- Core of a peristaltic pump's rotor: it joins the motor's shaft to eight rollers. Heights count forward from the pump plate's face.
- Shaft: 5 mm, ends at 19 mm, with a flat 2 mm off its axis from 1 mm upward.
- Roller pins: eight, 4 x 26 mm, 45° apart on an 18.5 mm radius, rear ends at 13.5 mm. The hub holds them at the rear.
- Rollers: 12 mm in diameter, 18.6 mm long, free to turn.
- A front disc, 50 mm across, has loose 4.2 mm holes for the pins. Its rear face lies at 36.5 mm; a central M5 screw holds it.
- A shoe surrounds the lower rollers from 19 to 31 mm, at 25.8 mm radius. The tube's 1.3 mm gap between them must stay even.
- Torque 0.2 N m at about 47 rpm; the tube pushes back with an estimated 26 N.
- 100 a year, serviced from the front.

An even gap asks for rollers that run true to the shaft, so hub and rear disc are one turned piece with no joint between them. Aluminium 6061-T6 turns easily and holds pressed pins.

The disc is 50 mm across and 4 mm thick, from 13.5 to 17.5 mm, and so passes 1.5 mm behind the shoe. Its eight holes are 3.97 mm for 4 mm pins. The front disc's holes are loose, so these seats alone hold the pins.

The 16 mm core ends at 36.5 mm and acts as the spacer for the front disc. That leaves 19 mm for rollers of 18.6 mm. It also stays 4.5 mm clear of them.

The bore is 5.02 mm and ends 2 mm beyond the shaft. An M4 set screw on the flat passes on the torque, 200 / 2.5 = 80 N at the shaft's surface. It sits 7 mm above the plate, where a key reaches it under the disc.

The part in build123d (millimetres):

```python
"""Rotor hub."""

from math import cos, radians, sin
from build123d import *

BACK = (0, 1, 0)
ON = (Align.CENTER, Align.CENTER, Align.MIN)
CUT = Mode.SUBTRACT
PRESS = 0.03
TAPPED = 9


def polar(r, angle):
    return r * cos(radians(angle)), r * sin(radians(angle))


def along(way, *point):
    return Plane(point, z_dir=way).location


ROTOR_D = 50
HUB_D = 16
HUB_FOOT = 1
HUB_DISC = 13.5
HUB_T = 4
CAGE_TOP = 36.5
SET_SCREW_AT = 7
ROLLERS = [polar(18.5, 45 * k) for k in range(8)]
PIN_HOLE = 4 - PRESS
HUB_BORE = (5.02, 20)

with BuildPart() as hub:
    with Locations((0, 0, HUB_FOOT)):
        Cylinder(HUB_D / 2, CAGE_TOP - HUB_FOOT, align=ON)
        Cylinder(HUB_BORE[0] / 2, HUB_BORE[1], align=ON, mode=CUT)  # for the motor's shaft
    with BuildSketch(Plane.XY.offset(HUB_DISC)):
        Circle(ROTOR_D / 2)
        Circle(HUB_D / 2, mode=CUT)
        with Locations(ROLLERS):
            Circle(PIN_HOLE / 2, mode=CUT)
    extrude(amount=HUB_T)
    with Locations((0, 0, CAGE_TOP)):
        Hole(2.5, TAPPED)
    with Locations(along(BACK, 0, 0, SET_SCREW_AT)):  # M4 set screw on the shaft's flat
        Cylinder(2, HUB_D, align=ON, mode=CUT)

result = hub.part
```
